- A flat brace ties two sawhorse legs together. This is its fixing on a leg; four per horse, 200,000 a year.
- Datum: the leg's face, a square steel tube with a 1 mm wall and 21.4 mm of flat width.
- Another leg slides inside the tube with less than 1 mm of play, so nothing may enter the bore.
- The brace is 2.28 mm thick, with a 6.6 mm hole at one end and an open slot of the same width at the other. It swings down across the leg, and its loose end may arrive too close to the tube.
- A hand knob with an M6 dome nut, threaded 7.2 mm deep, clamps the brace on a ring about 10 mm across. Turning the knob must not drag the brace round.
- Pull from the brace: 180 N across the stud; 270 N for proof.

The thin wall can't hold a thread, and a nut or rivet would stand in the bore. So the stud has a broad head that is welded on the outside.

The head is a cone, 17 mm across at the tube and 12 mm at the top, 3 mm high. A brace that arrives low rides up the slope onto the seat. The 12 mm seat is wider than the knob's 10 mm ring, so friction under the brace holds it still while the knob turns.

Above the seat stand 8.5 mm of M6. The brace takes 2.28 mm, which leaves 6.2 mm in the nut, short of its bottom. The first millimetre is a plain neck, left by thread rolling. The pull acts only about 1 mm above the seat, so the stress there is small.

I have it cold headed in C10C, which heads and welds easily. It is welded bare and coated with the leg, its thread masked.

The model, in CadQuery:

```python
"""Brace stud. Its head is welded on the tube, so that the bore stays clear.

Origin in the middle of the seat, 3 mm above the leg's face; z points away from the leg.
"""

import cadquery as cq

M6_D = 6
M6_BLANK = 5.35
M6_NECK = 1
STUD_L, STUD_SEAT_D, STUD_BASE_D, STUD_HEAD_H = 8.5, 12, 17, 3  # the head is a cone, which leads the brace onto its seat


def make_m6_shank(length):
    return (
        cq.Workplane("XY")
        .circle(M6_BLANK / 2)
        .extrude(M6_NECK)
        .faces(">Z")
        .workplane()
        .circle(M6_D / 2)
        .extrude(length - M6_NECK)
        .faces(">Z")
        .edges()
        .chamfer(0.6)
    )


stud = (
    cq.Workplane("XZ")
    .polyline([(0, -STUD_HEAD_H), (STUD_BASE_D / 2, -STUD_HEAD_H), (STUD_SEAT_D / 2, 0), (0, 0)])
    .close()
    .revolve(360, (0, 0, 0), (0, 1, 0))
    .edges("%CIRCLE")
    .fillet(0.3)
    .union(make_m6_shank(STUD_L))
)

result = stud
```
